The last pinion in a servo turns the output gear and so carries the highest tooth load of the train. Two thrust faces 11.2 mm apart bound it; heights are from the lower.
- Output gear: 40 teeth, module 1, 20°, shift −0.35, 25 mm away, face from 4.6 to 11.1 mm.
- It is turned by a wheel 3.5 mm wide with an 8 mm bore, from 0.6 to 4.1 mm, which is pressed on and must not touch the lower thrust face. The press can close a bore beneath by 0.04 mm.
- It runs on a fixed hardened 4 mm pin, greased, with 0.2 mm of end float in all.
- Peak torque is 5.3 N·m, at up to 80 rpm.
- Quantity: 3,000 a year.

With 25 mm centres and a 40-tooth gear, ten teeth remain at module 1. So few would be badly undercut, and the +0.35 shift that the gear asks for removes most of that. It leaves about 2 mm of steel between roots and bore.

The load is 5.3 / 0.005, about 1,050 N. Over the gear's 6.5 mm face that means roughly 340 MPa in bending and 1,900 on the flanks. Only a hard skin on a tough core takes this, so I choose 16MnCr5, hobbed and case-hardened.

The teeth are 7 mm long, cover the whole gear and run against the upper thrust face. Below them is a knurled 8.02 mm spigot, just inside the root circle. It is 4 mm long for a 3.5 mm wheel: the last half millimetre is the hub that meets the lower face and keeps the wheel off it. The bore is ground to 4.04 mm, and to 4.08 mm inside the spigot.

The part in CadQuery (millimetres):

```python
"""Third pinion, drawn the other way up: z = 0 is the end of the teeth that runs against the upper thrust face, and the spigot points to +Z."""

import math
import cadquery as cq


def polar(radius, angle):
    return radius * math.cos(math.radians(angle)), radius * math.sin(math.radians(angle))


STAGE_4 = (1.0, 10, 40)
PRESSURE_ANGLE = 20
SHIFT = 0.35  # plus on pinions, minus on wheels
BACKLASH = 0.025  # off each gear's tooth; teeth and bearings together leave 0.5 degrees at the output, which the sensor sees
THIRD_PINION_W = 7
THIRD_SEAT_D = 8
THIRD_SEAT_L = 4  # stands out of its wheel as a hub, and so keeps the wheel off the lower thrust face
SEAT_PRESS = 0.02  # over the bore; the seats' straight knurls rise 0.1 more and bite into it, and are drawn plain
LARGE_PIN_D = 4
PIN_PLAY = 0.04  # in the pinions' bores
BORE_CLOSURE = 0.04  # the most that pressing a wheel on takes from the bore, which is ground so much wider under it
LEAD_IN = 0.3


def tip_diameter(module, teeth, shift):
    return module * (teeth + 2 + 2 * shift)


def toothed(module, teeth, shift):
    """An involute outline with round roots and a tooth on +X."""
    alpha, pitch = math.radians(PRESSURE_ANGLE), 360 / teeth
    base, tip = module * teeth / 2 * math.cos(alpha), tip_diameter(module, teeth, shift) / 2
    root = tip - 2.25 * module
    foot = root + 0.22 * module

    def half_angle(r):
        roll = math.acos(min(base / r, 1))
        return math.degrees((math.pi / 2 + 2 * shift * math.tan(alpha) - BACKLASH / module) / teeth + math.tan(alpha) - alpha - math.tan(roll) + roll)

    radii = [base + (tip - base) * (k / 5) ** 1.5 for k in range(6)]
    outline = cq.Workplane("XY").moveTo(*polar(foot, -half_angle(base)))
    for middle in (k * pitch for k in range(teeth)):
        rising = [polar(r, middle - half_angle(r)) for r in radii]
        falling = [polar(r, middle + half_angle(r)) for r in reversed(radii)]
        outline = (
            outline.lineTo(*rising[0])
            .spline(rising[1:], includeCurrent=True)
            .threePointArc(polar(tip, middle), falling[0])
            .spline(falling[1:], includeCurrent=True)
            .lineTo(*polar(foot, middle + half_angle(base)))
            .threePointArc(polar(root, middle + pitch / 2), polar(foot, middle + pitch - half_angle(base)))
        )
    return outline.close()


module, teeth = STAGE_4[:2]
width = THIRD_PINION_W
seat = THIRD_SEAT_D
seat_length = THIRD_SEAT_L
pin = LARGE_PIN_D

spigot = cq.Workplane("XY", origin=(0, 0, width)).circle((seat + SEAT_PRESS) / 2).extrude(seat_length)

result = (
    toothed(module, teeth, SHIFT)
    .extrude(width)
    .union(spigot)
    .faces(">Z")
    .workplane(origin=(0, 0, 0))
    .cboreHole(pin + PIN_PLAY, pin + PIN_PLAY + BORE_CLOSURE, seat_length)
    # lead-ins: the spigot's rim and both mouths of the bore
    .faces(">Z")
    .edges()
    .chamfer(LEAD_IN)
    .faces("<Z")
    .edges(cq.selectors.NearestToPointSelector((0, 0, 0)))
    .chamfer(LEAD_IN)
)
```
